A toothed belt pulls a measuring machine's slide. At the end away from the motor it runs round an idler, and this part carries that idler and sets the belt's tension.

Heights are from the face of the 6 mm aluminium wall it stands on:
- The wall has a slot 8.4 mm wide, along which this part moves by 16 mm; a thin M8 nut, 4 mm high, behind the wall locks it.
- An M5 tension screw pulls along the slot, 6 mm up.
- The idler has two 608 bearings (8 × 22 × 7 mm), at 12 to 19 mm and 24 to 31 mm. Their inner rings stand still.
- Belt pull: 500 N as set, about 900 N at the drive's peak, at 21.5 mm.
- 240 a year.

The belt pulls well above the wall, so the part needs a broad foot. A 20 mm collar stands on the wall, and an M8 stud under it passes the slot to the nut. The tension screw's M5 thread runs across the collar at 6 mm height, so the collar is 11 mm high to hold it. The screw keeps the 500 N it was set to, and once the nut is tight the foot takes the other 400 N by friction. At peak the foot then sees 900 × 21.5 − 500 × 6 = 16.4 N m, and I reckon on 8.2 kN from the nut to keep the collar flat on the wall.

The nut can't bear that straight on the wall: beside the slot it has only about 18 mm² to stand on, which makes some 450 MPa, and the wall's aluminium (6063-T6) yields at about 215. So I put a steel washer, 16 mm across and 1.6 mm thick, under it, which brings this down to about 110 MPa. Wall, washer and nut take 11.6 mm of the 13 mm stud.

A 1 mm step of 11 mm diameter follows. It touches only the bearing's inner ring. The journal is 7.99 mm, a sliding fit, which is enough because the rings don't turn on it. At 900 N the bending at the step is 900 × 9.5 = 8.6 N m, or 170 MPa, which C45 carries.

A groove at 31 mm takes an E-clip that keeps the bearings on. Journal and groove are turned first, then the stud; the cross thread is tapped in a jig, and the part is blackened.

The model, in build123d:

```python
"""Idler axle."""

from build123d import *

SHELF_T = 6
BELT_W = 15
HUB_L = 7
PULLEY_UP = 11
BELT_UP = PULLEY_UP + HUB_L + 2
COLLAR_D = 20
TENSION_UP = 6
AXLE_D = 7.99  # 8 g6: the standing inner rings of an idler's 608 bearings slide on, between shoulder and E-clip
X = Vector(1, 0, 0)
Z = Vector(0, 0, 1)
STANDING = (Align.CENTER, Align.CENTER, Align.MIN)
CUT = Mode.SUBTRACT


def on(x, y, z, up=Z, along=None):
    """A place whose own z points up, and whose own x points along (level, if left out)."""
    return Location(Plane((x, y, z), x_dir=along or (X if up.Z else Z.cross(up)), z_dir=up))


def rod(d, z0, z1, places=(Pos(),), mode=Mode.ADD):
    """Cylinders from z0 to z1 along the axes of places."""
    with Locations(*[p * Pos(0, 0, z0) for p in places]):
        Cylinder(d / 2, z1 - z0, align=STANDING, mode=mode)


def sink(places, d, start, end):
    """Holes from start to end below each place."""
    rod(d, -end, -start, places, CUT)


def sketch(plane, *corners, radius=0, grow=0):
    """A polygon, moved outward by grow and then rounded."""
    with BuildSketch(plane) as s:
        Polygon(*corners, align=None)
        if grow:
            offset(amount=grow, kind=Kind.INTERSECTION)
        if radius:
            fillet(s.vertices(), radius)
    return s.sketch


def turn(*corners, mode=Mode.ADD):
    """Revolves a profile of (radius, z) about z."""
    revolve(sketch(Plane.XZ, *corners), Axis.Z, mode=mode)


TENSION_HOLE = on(COLLAR_D / 2, 0, TENSION_UP, X)

seat = BELT_UP - 2 - SHELF_T
clip = seat + BELT_W + 4
with BuildPart() as p:
    # the stud passes the wall, a steel washer 16 x 1.6 and the thin nut
    turn((0, -13), (3, -13), (4, -12), (4, -3), (3.1, -3), (3.1, 0), (COLLAR_D / 2, 0), (COLLAR_D / 2, seat - 1), (5.5, seat - 1), (5.5, seat), (AXLE_D / 2, seat), (AXLE_D / 2, clip), (3, clip), (3, clip + 0.8), (3.95, clip + 0.8), (3.95, clip + 2.5), (3.45, clip + 3), (0, clip + 3))
    sink([TENSION_HOLE], 5, 0, COLLAR_D)  # M5

result = p.part
```
